This part carries a micro servo in a brick model and must let it go again by hand. With the middle of the servo's underside as datum, its case is 22.6 mm wide and 12.2 mm deep, with a shoulder 22.7 mm up. Two ears, 32.3 mm across and 2.3 mm thick, have their undersides at 16 mm; ramps on their back edges can lift the case 1 mm as it is pushed in from the front. A turret stands on the shoulder from 3.6 mm left of the middle to the right. A flat lead of three 1.2 mm cores leaves the right end at 4.8 mm. The model's two pins run front to back, 32 mm apart and 12 mm up, in 4.85 mm holes, counterbored 6.2 x 0.8 mm and 7.8 mm long. A wheel 33.6 mm up pulls forward with 16 N. Indoor use; 100,000 a year.

The pull tips the case forward about its foot: 16 x 33.6 / 21 is about 26 N on the upper hooks. One of them lies just above the right ear, the other on an arm over the left shoulder, clear of the turret. Three low hooks hold the sides, two of them with the lead between.

ABS, injection moulded along the pin holes, suits the volume and the bending. The side fingers are 2.25 mm thick and 12.35 mm long; a 0.6 mm barb strains them 1.5 x 2.25 x 0.6 / 12.35² = 1.3%. The arm is 1.95 mm thick and bends 1.1 mm, which strains it most: 1.5 x 1.95 x 1.1 / 12.35² = 2.1%. ABS stands that for an occasional release, not for daily ones. Windows in the 1.8 mm back plate let the mould form the barbs without slides.

The arm's barb is 1.1 mm deep, more than the ears' ramps lift. Ramps of 0.45 mm on the rings bring the lift to 1.45 mm. The rings are 8 mm across, which leaves 0.9 mm round the counterbores, about 0.4 mm under the ramps, and puts their tops at 16 mm, under the ears.

The part in FreeCAD (millimetres):

```python
"""Frame. Lies on its back: x along the case, y up the case, z toward the front.

The origin is in the back of the plate; the middle of the servo's underside is at (0, 0, 7.9).
"""

import math

import FreeCAD as App
import Part
from FreeCAD import Vector

DRAFT = 0.5  # degrees, on the tall walls; the counterbores are straight
SLOPE = math.tan(math.radians(DRAFT))
CLEAR = 0.15  # where pieces must not touch
CASE_L = 22.6
CASE_W = 12.2
UPPER_SEAM = 16
SHOULDER_Z = 22.7
EDGE_R = 0.2
RING_LEAD = 0.45
LEAD_IN_ANGLE = 20
MODULE, BRICK_HOLE, BRICK_SEAT_D, BRICK_SEAT_H, BEAM_L = 8, 4.85, 6.2, 0.8, 7.8
RING_PITCH, RING_D = 4 * MODULE, 8
RING_Z = UPPER_SEAM - RING_D / 2
FRAME_W, FRAME_R = 27.4, 1
PLATE_T = 1.8  # back plate
HOOK_FACE = PLATE_T + CASE_W + CLEAR
HOOK_NOSE = 3  # long enough for ramps of 18 degrees at the sides and 27 on the arm
FRAME_DEPTH = HOOK_FACE + HOOK_NOSE
STEM_DEPTH, STEM_R = HOOK_FACE + 1.5, 0.7
FINGER_ROOT = CASE_L / 2 + CLEAR  # inner face of the side fingers at the plate
BARB, ARM_BARB, BARB_LAND, HOOK_R = 0.6, 1.1, 0.3, 0.5
LEFT_HOOK, LOW_HOOK, HIGH_HOOK, EAR_HOOK = (1.8, 7.5), (1.7, 4.15), (5.5, 7.5), (18.45, 21.4)
ARM_X, ARM_HOOK_X, ARM_TOP = (-11.25, -5.1), -9.6, 24.8
PLATE_SLOPE_X = (-3.7, -1.4)
WINDOW_W = 2.6  # windows in the plate, through which the mould forms the barbs


def outline(corners, inset=0.0):
    """A closed wire moved in by inset. Corners are (x, y, radius), counterclockwise; hollow ones have a negative radius."""
    points = [Vector(x, y, 0) for x, y, _ in corners]
    spans = []
    for i, point in enumerate(points):
        radius = corners[i][2]
        before = (point - points[i - 1]).normalize()
        after = (points[(i + 1) % len(points)] - point).normalize()
        n1, n2 = Vector(-before.y, before.x, 0), Vector(-after.y, after.x, 0)
        miter = (n1 + n2) * (1 / (1 + n1.dot(n2)))
        if radius:
            centre = point + miter * radius
            middle = (n1 + n2).normalize()
            spans.append([centre - n * (radius - inset) for n in (n1, middle, n2)])
        else:
            spans.append([point + miter * inset])
    edges = []
    for i, span in enumerate(spans):
        edges.append(Part.LineSegment(spans[i - 1][-1], span[0]).toShape())
        if len(span) == 3:
            edges.append(Part.Arc(*span).toShape())
    return Part.Wire(edges)


def lofted(bottom, top, height, radius=0.0):
    """A solid between two wires drawn at z = 0, the second raised by height and its edges rounded."""
    top.translate(Vector(0, 0, height))
    solid = Part.makeLoft([bottom, top], True, True)
    if radius:
        solid = solid.makeFillet(radius, [e for e in solid.Edges if e.CenterOfMass.z > height - 0.001])
    return solid


def drafted(corners, height, radius=0.0):
    """An outline extruded up by height, its sides leaning in by the draft and its far edges rounded."""
    return lofted(outline(corners), outline(corners, height * SLOPE), height, radius)


def ring_outline(inset):
    """The outline of the right pin ring, moved in by inset."""
    x, r = RING_PITCH / 2, RING_D / 2 - inset
    inner = FINGER_ROOT + 0.05 + inset
    a, b = Vector(inner, RING_Z - r, 0), Vector(x, RING_Z - r, 0)
    c, d = Vector(x, RING_Z + r, 0), Vector(inner, RING_Z + r, 0)
    return Part.Wire([
        Part.LineSegment(a, b).toShape(),
        Part.Arc(b, Vector(x + r, RING_Z, 0), c).toShape(),
        Part.LineSegment(c, d).toShape(),
        Part.LineSegment(d, a).toShape(),
    ])


def waisted(d, length):
    """A through hole along z that two core pins form: d in the middle, drafted toward both ends."""
    mouth = d / 2 + length / 2 * SLOPE
    lower = Part.makeCone(mouth, d / 2, length / 2)
    upper = Part.makeCone(d / 2, mouth, length / 2, Vector(0, 0, length / 2))
    return lower.fuse(upper)


def pin_hole(length):
    """The brick system's pin hole along z, counterbored at both ends."""
    seats = [
        Part.makeCylinder(BRICK_SEAT_D / 2, BRICK_SEAT_H, Vector(0, 0, z))
        for z in (0, length - BRICK_SEAT_H)
    ]
    return waisted(BRICK_HOLE, length).fuse(seats)


def hook(width, thick, barb):
    """A finger of the frame along z, its back at x = 0 and its barb toward -x; it lets go only when bent back."""
    tip, over = -thick - barb, FRAME_DEPTH + HOOK_R
    section = [
        (tip, -width / 2, HOOK_R), (0, -width / 2, HOOK_R),
        (0, width / 2, HOOK_R), (tip, width / 2, HOOK_R),
    ]
    finger = drafted(section, FRAME_DEPTH, HOOK_R - EDGE_R)
    # Lead-in, blended into the front
    ramp = outline([
        (tip, HOOK_FACE + BARB_LAND, 0), (-thick, FRAME_DEPTH, -FRAME_R), (0, FRAME_DEPTH, 0), (0, over, 0), (tip, over, 0),
    ])
    ramp.rotate(Vector(0, 0, 0), Vector(1, 0, 0), 90)
    ramp.translate(Vector(0, -width, 0))
    return finger.cut(Part.Face(ramp).extrude(Vector(0, 2 * width, 0)))


def hook_places():
    """Place, width, thickness and barb of each of the frame's five hooks."""
    side = FRAME_W / 2 - FINGER_ROOT
    tip = FINGER_ROOT - CASE_L / 2 + HOOK_FACE * SLOPE
    arm_root = SHOULDER_Z + FINGER_ROOT - CASE_L / 2

    def place(x, y, angle):
        return App.Placement(Vector(x, y, 0), App.Rotation(Vector(0, 0, 1), angle))

    return [
        (place(-FRAME_W / 2, sum(LEFT_HOOK) / 2, 180), LEFT_HOOK[1] - LEFT_HOOK[0], side, BARB + tip),
        *[(place(FRAME_W / 2, (low + high) / 2, 0), high - low, side, BARB + tip) for low, high in (LOW_HOOK, HIGH_HOOK, EAR_HOOK)],
        (place((ARM_HOOK_X + ARM_X[1]) / 2, ARM_TOP, 90), ARM_X[1] - ARM_HOOK_X, ARM_TOP - arm_root, ARM_BARB + tip),
    ]


def frame_windows():
    """The rooms behind the barbs, open through the back plate."""
    windows = []
    for place, width, thick, _ in hook_places():
        y = (width + 0.1) / 2
        window = drafted([(-thick - WINDOW_W, -y, 0), (-thick, -y, 0), (-thick, y, 0), (-thick - WINDOW_W, y, 0)], HOOK_FACE)
        windows.append(window.transformed(place.toMatrix()))
    return windows


half, root = FRAME_W / 2, FINGER_ROOT + 0.05

# Back plate; its bevelled corners lie inside the round shoulders of the lower fingers and the arm
bevel = 1.5 * FRAME_R
plate = drafted([
    (-half, bevel, 0), (-half + bevel, 0, 0), (half - bevel, 0, 0), (half, bevel, 0),
    (half, SHOULDER_Z, FRAME_R), (PLATE_SLOPE_X[1], SHOULDER_Z, -FRAME_R), (PLATE_SLOPE_X[0], ARM_TOP, FRAME_R),
    (ARM_X[0] + bevel, ARM_TOP, 0), (ARM_X[0], ARM_TOP - bevel, 0), (ARM_X[0], UPPER_SEAM, 0), (-half, UPPER_SEAM, 0),
], PLATE_T)

# Pin rings, on which the ears rest
ring = lofted(ring_outline(0), ring_outline(BEAM_L * SLOPE), BEAM_L, EDGE_R)
frame = plate.fuse([ring, ring.mirror(Vector(0, 0, 0), Vector(1, 0, 0))])

# Ramps for the ears
run = RING_LEAD / math.tan(math.radians(LEAD_IN_ANGLE))
seam = UPPER_SEAM - BEAM_L * SLOPE
ramp = Part.makePolygon([
    Vector(-RING_PITCH, seam + RING_LEAD, BEAM_L - 2 * run),
    Vector(-RING_PITCH, seam + RING_LEAD, BEAM_L),
    Vector(-RING_PITCH, seam - RING_LEAD, BEAM_L),
    Vector(-RING_PITCH, seam + RING_LEAD, BEAM_L - 2 * run),
])
frame = frame.cut(Part.Face(ramp).extrude(Vector(2 * RING_PITCH, 0, 0)))

# The lower fingers and the arm are wider than their hooks, and end in round shoulders
stem_top = LOW_HOOK[0] + FRAME_R
stem = drafted([(root, 0, 0), (half, 0, FRAME_R), (half, stem_top, 0), (root, stem_top, 0)], STEM_DEPTH, STEM_R)
arm_end, arm_bottom = ARM_HOOK_X + FRAME_R, SHOULDER_Z + root - CASE_L / 2
arm = drafted([
    (ARM_X[0], arm_bottom, 0), (arm_end, arm_bottom, 0), (arm_end, ARM_TOP, 0), (ARM_X[0], ARM_TOP, FRAME_R),
], STEM_DEPTH, STEM_R)
frame = frame.fuse([stem, stem.mirror(Vector(0, 0, 0), Vector(1, 0, 0)), arm]).removeSplitter()

for place, width, thick, barb in hook_places():
    frame = frame.fuse(hook(width, thick, barb).transformed(place.toMatrix()))
frame = frame.removeSplitter()

frame = frame.cut(frame_windows())
pin = pin_hole(BEAM_L)
frame = frame.cut([pin.translated(Vector(x, RING_Z, 0)) for x in (-RING_PITCH / 2, RING_PITCH / 2)])

result = frame.removeSplitter()
Part.show(result)
```
